Please design the bearing block that carries one end of an adjusting screw under the sheet steel deck of a taping machine. The screw is turned by hand, now and then, to set the tape width.

The screw's axis lies 27 mm below the deck's underside. It runs in a flanged sintered bush: 10 mm bore, 16 mm outside, 16 mm long including a flange 22 mm across and 3 mm thick. Two M4 studs stand 13 mm out of the deck, 23 mm to either side of the axis and in line with the block's middle. Each takes a 9 mm washer and a nut, together 4 mm high.

At two of the three places a belt pulley turns 1 mm beyond the bush's plain end, so the block has 14 mm of room behind the flange. Through that pulley the belt can pull the bush sideways with about 220 N. The place is dry and indoors. Three blocks go into each machine, 600 a year.

A bush 27 mm below the deck, held by two studs, suggests a small hanging pillow block. It is milled from 6061, and the 16 mm seat is reamed for the pressed bush.

The block is 13 mm thick. That supports the bush over its whole length behind the flange and keeps the 1 mm gap to the pulley. The body is 26 mm wide, which leaves 5 mm of wall beside the bush.

Two ears, 7 mm thick, reach 30 mm out on either side. With washer and nut they use 11 of the studs' 13 mm. The 4.5 mm holes leave some play for lining the bushes up before the nuts are tightened. The fillet under each ear ends 17.5 mm from the axis, and the washer begins at 18.5 mm, so it lies flat.

A pull of 220 N tips the block with 220 × 27 / 53 = 112 N at one ear's tip. That bends the ear with 112 × 12.5 / (13 × 7² / 6) = 13 MPa.

The model, in build123d:

```python
"""Screw block. A pillow block that hangs by its ears on two studs of the deck."""

from build123d import *

BACK = (0, 1, 0)
CLEAR = {3: 3.4, 4: 4.5, 5: 5.5, 6: 6.6, 8: 9}  # ISO 273 medium
BASE_T = 3
DECK_Z = 150
UNDER_DECK = DECK_Z - BASE_T
WIDTH_SCREW_Z = 120
BUSH_D = 16
SCREW_BLOCK_T = 13
BLOCK_STUD_DX = 23
BLOCK_EAR_T = 7


def aim(point, way, turn=0):
    """The place at point whose z runs along way, turned about it. Facing front or to a side, its y is up."""
    across = (0, way[0], 0) if abs(way[0]) > 0.9 else (1, 0, 0)
    return Location(Plane(point, x_dir=across, z_dir=way)) * Rot(0, 0, turn)


CUT = Mode.SUBTRACT
HANGING = (Align.CENTER, Align.CENTER, Align.MAX)


def outline(*points):
    """A sketch through corners (u, v), or (u, v, radius) where one is rounded."""
    with BuildSketch(mode=Mode.PRIVATE) as sketch:
        with BuildLine():
            Polyline(*[p[:2] for p in points], close=True)
        make_face()
        for u, v, r in (p for p in points if len(p) == 3 and p[2]):
            fillet(sketch.vertices().sort_by_distance((u, v, 0))[0], r)
    return sketch.sketch


def prism(sketch, along, span, mode=Mode.ADD):
    """Extrudes a sketch over a span: along "x" it is drawn in (y, z), along "y" in (x, z), along "z" in (x, y)."""
    plane = {"x": Plane.YZ.offset(min(span)), "y": Plane.XZ.offset(-max(span)), "z": Plane.XY.offset(min(span))}[along]
    add(extrude(plane * sketch, amount=abs(span[1] - span[0]), dir=plane.z_dir, mode=Mode.PRIVATE), mode=mode)


def drill(places, d, depth):
    with Locations(*places):
        Cylinder(d / 2, depth, align=HANGING, mode=CUT)


top, end = UNDER_DECK - WIDTH_SCREW_Z, BLOCK_STUD_DX + 7
half = [(13, -14, 6), (13, top - BLOCK_EAR_T, 4.5), (end, top - BLOCK_EAR_T, 1), (end, top, 0)]
with BuildPart() as bearer:
    prism(outline(*half, *[(-u, z, r) for u, z, r in reversed(half)]), "y", (-SCREW_BLOCK_T / 2, SCREW_BLOCK_T / 2))
    drill([aim((0, SCREW_BLOCK_T / 2, 0), BACK)], BUSH_D, SCREW_BLOCK_T)
    drill([(i * BLOCK_STUD_DX, 0, top) for i in (-1, 1)], CLEAR[4], BLOCK_EAR_T)

result = bearer.part
```
